We need a cross member for the tub of a six-wheeled robot, 60 a year. Two are used, about 150 mm ahead of and behind the middle axle. Each ties the two side walls together, whose inner faces are 384.8 apart, and also holds two upright bearing rails, 12 thick, with outer faces 56 each side of the middle.

The drive chains loop round the member. Measured from the ground, the lower run's top is at 288. The upper run's underside comes down to 353 with a worn chain, 190 from the axle. The chain on the middle sprocket reaches 88 from the axle. Stay clear of all three.

When the laden robot skids sideways, its suspension pushes along one member with up to 6 kN. The tub is welded, and its floor can be wet.

There are 65 mm between the chain runs, so the member has to be low and can be wide. I lay an 80 x 40 box section with a 4 mm wall flat, centred 322 above the ground. That leaves 14 mm to the lower run and about 11 to the upper one. Its near edge is 110 from the axle, 22 clear of the chain on the sprocket.

The section has about 855 mm², so 6 kN gives only 7 MPa. The size comes from stiffness between the plates and from a wall that welds well to 10 and 12 mm steel.

One length of 384.8 runs from wall to wall through both rails, so a single saw cut at each end makes the part and all four plates are tied in line. It is mild steel like the rails, and is welded in and painted with the tub.

The model, in FreeCAD:

```python
"""Cross tube. It is drawn on end: z runs along it from one wall's inner face at z = 0, x is upright in the tub, and y points forward."""

import math
import FreeCAD as App
import Part
from FreeCAD import Vector

RIM_OFFSET = 40
TRACK = 1240
WHEEL_BEARING_W = 33
WHEEL_BEARING_AT = 8
YOKE_L = 70
REACH = WHEEL_BEARING_AT + WHEEL_BEARING_W + YOKE_L  # from a bearing housing's face, at the tub wall or in the wheel, to its suspension pivots
HUB_T = 14
HUB_GAP = 3
LINK_L = 220
LINK_DROOP = 6.5
LINK_RUN = LINK_L * math.cos(math.radians(LINK_DROOP))
UPRIGHT_X = TRACK / 2 + RIM_OFFSET - HUB_T - HUB_GAP
OUTER_X = UPRIGHT_X - REACH
INNER_X = OUTER_X - LINK_RUN
TUB_X = INNER_X - REACH
WALL_T = 10
CROSS_TUBE = (80, 40)
CROSS_TUBE_WALL = 4
width = CROSS_TUBE[1]
height = CROSS_TUBE[0]
wall = CROSS_TUBE_WALL
length = 2 * (TUB_X - WALL_T)


def rounded_bar(w, h, radius):
    """A bar along z, centred on the axis, with its four long edges rounded."""
    bar = Part.makeBox(w, h, length, Vector(-w / 2, -h / 2, 0))
    long_edges = [e for e in bar.Edges if abs(e.CenterOfMass.z - length / 2) < 1e-6]
    return bar.makeFillet(radius, long_edges)


tube = rounded_bar(width, height, 2 * wall).cut(
    rounded_bar(width - 2 * wall, height - 2 * wall, wall)
)

result = tube
Part.show(result)
```
